Two cross shafts raise the deck of an under-ride vehicle. Each is a tube that turns on a fixed axle and carries levers. Positions are from the tube's middle.

- Axle: 29.96 mm diameter, held in saddles whose inner faces are at ±120.
- Flanged bushes, 30 × 34 × 16 mm, flange 42 × 2 mm, one in each end.
- Inner levers, 10 mm thick, start at ±25.5; outer levers, 15 mm thick, start at ±65. They are slid on from the ends and welded.
- The levers must take their angles and their places along the tube without a jig.
- Torque up to 770 N m between levers; swing about 60° at each lift.
- The levers' bosses leave room for a tube up to 55 mm in diameter.
- 600 tubes a year.

I turn the tube from S355, 50 mm outside and 32 mm inside, so it clears the axle by 1 mm and only the bushes touch. If all 770 N m passed through one section, the 7.5 mm of wall left behind the inner levers' flat would see 770 N m / (2 × 1,310 mm² × 7.5 mm) = 39 MPa.

Milled flats do the jig's work. From 25.5 outward the tube has a flat 23.5 mm from its axis, and from 65 outward one at 22 mm on the same side. An inner lever slides over the lower flat and stops at the first step; the outer lever stops at the second. Each step is 1.5 mm high, and every lever with a matching flat in its bore takes its angle from it.

The tube is 234 mm long. With both bush flanges it leaves 1 mm at each saddle. The bush seats are 34 mm in diameter and 14.5 mm deep, chamfered by 2 mm at the mouth.

CAD program (CadQuery, mm):

```python
"""Lever tube."""

import cadquery as cq

SIDES = (1, -1)  # left, right
LEVER_TUBE_D = 50
LEVER_TUBE_ID = 32
LEVER_TUBE_L = 234
CHEEK_FLAT, LEVER_FLAT = 23.5, 22  # from the tube's axis: the flats clock the levers, and their ends are the levers' shoulders
LEVER_BUSH = (34, 16, 42)
LEVER_BUSH_FLANGE_T = 2
LEVER_X = 65
CHEEK_X = 25.5


def half_section(points):
    """The section between points (diameter, z), to be revolved about z."""
    return cq.Workplane("XZ").polyline([(d / 2, z) for d, z in points]).close()


LEVER_SEAT = LEVER_BUSH[1] - LEVER_BUSH_FLANGE_T + 0.5
LEVER_FLATS = ((CHEEK_FLAT, CHEEK_X), (LEVER_FLAT, LEVER_X))

end, seat = LEVER_TUBE_L / 2, LEVER_BUSH[0]
half = [
    (LEVER_TUBE_ID, end - LEVER_SEAT),
    (seat, end - LEVER_SEAT),
    (seat, end - LEVER_BUSH_FLANGE_T),
    (seat + 2 * LEVER_BUSH_FLANGE_T, end),
    (LEVER_TUBE_D - 2, end),
    (LEVER_TUBE_D, end - 1),
]
tube = half_section(half + [(d, -z) for d, z in half[::-1]]).revolve(360, (0, 0), (0, 1))
for flat, start in LEVER_FLATS:
    for s in SIDES:
        tube = tube.cut(
            cq.Workplane("XY", origin=(flat + LEVER_TUBE_D / 2, 0, s * start))
            .rect(LEVER_TUBE_D, LEVER_TUBE_D)
            .extrude(s * end)
        )

result = tube
```
